- Keeps the inner rings of two preloaded angular-contact bearings apart on a rotating hub.
- Datum: the hub's axis. The hub is 40.01 mm in diameter here.
- The outer rings rest on either side of a fixed shoulder, 9 mm wide, with a 57 mm bore. The inner rings must stand equally far apart, or the bearings' preload changes.
- Inner rings: bore 40 mm, up to 48 mm across. Nothing else may be touched.
- A locknut clamps rings and spacer together along the axis.
- It turns with the hub, between sealed bearings.
- 150 a year, one to each robot.

Length is what counts. A spacer longer or shorter than the shoulder changes the preload directly, so this ring is turned from C45 bar and then ground, both faces parallel, to the measured width of its own housing's shoulder, nominally 9 mm. Steel also keeps that length under the locknut, where aluminium would shorten about three times as much.

The bore is 40.04 mm, so the ring slides over the hub's press seat and lies flat against the bearings. Outside it is 46 mm: within the inner rings' 48 mm, so it can't rub on the outer rings, and 5.5 mm clear of the shoulder all round. That leaves a 3 mm wall and, inside the chamfers, about 270 mm² of face to carry the clamping force. It has no other features, since any hole or step would only make the faces harder to grind true.

The model, in FreeCAD:

```python
"""Spindle spacer."""

import FreeCAD as App
import Part
from FreeCAD import Vector

LEAD_IN = 0.5  # chamfer of the ring's edges, inside and out
SLIP = 0.04  # added to the bearings' nominal bore, so that the ring slides over the hub
B7908 = dict(bore=40)
SPINDLE_SPACER = dict(bore=B7908["bore"] + SLIP, d=46, l=9)


def turned(spacer):
    """The half section of a turned piece."""
    ri, ro, l = spacer["bore"] / 2, spacer["d"] / 2, spacer["l"]
    c = LEAD_IN
    line = [
        (ri + c, 0), (ro - c, 0), (ro, c), (ro, l - c),
        (ro - c, l), (ri + c, l), (ri, l - c), (ri, c),
    ]
    points = [Vector(r, 0, z) for r, z in line]
    return Part.Face(Part.makePolygon(points + points[:1]))


def lathe_piece(spacer):
    return turned(spacer).revolve(Vector(0, 0, 0), Vector(0, 0, 1), 360)


result = lathe_piece(SPINDLE_SPACER)
Part.show(result)
```
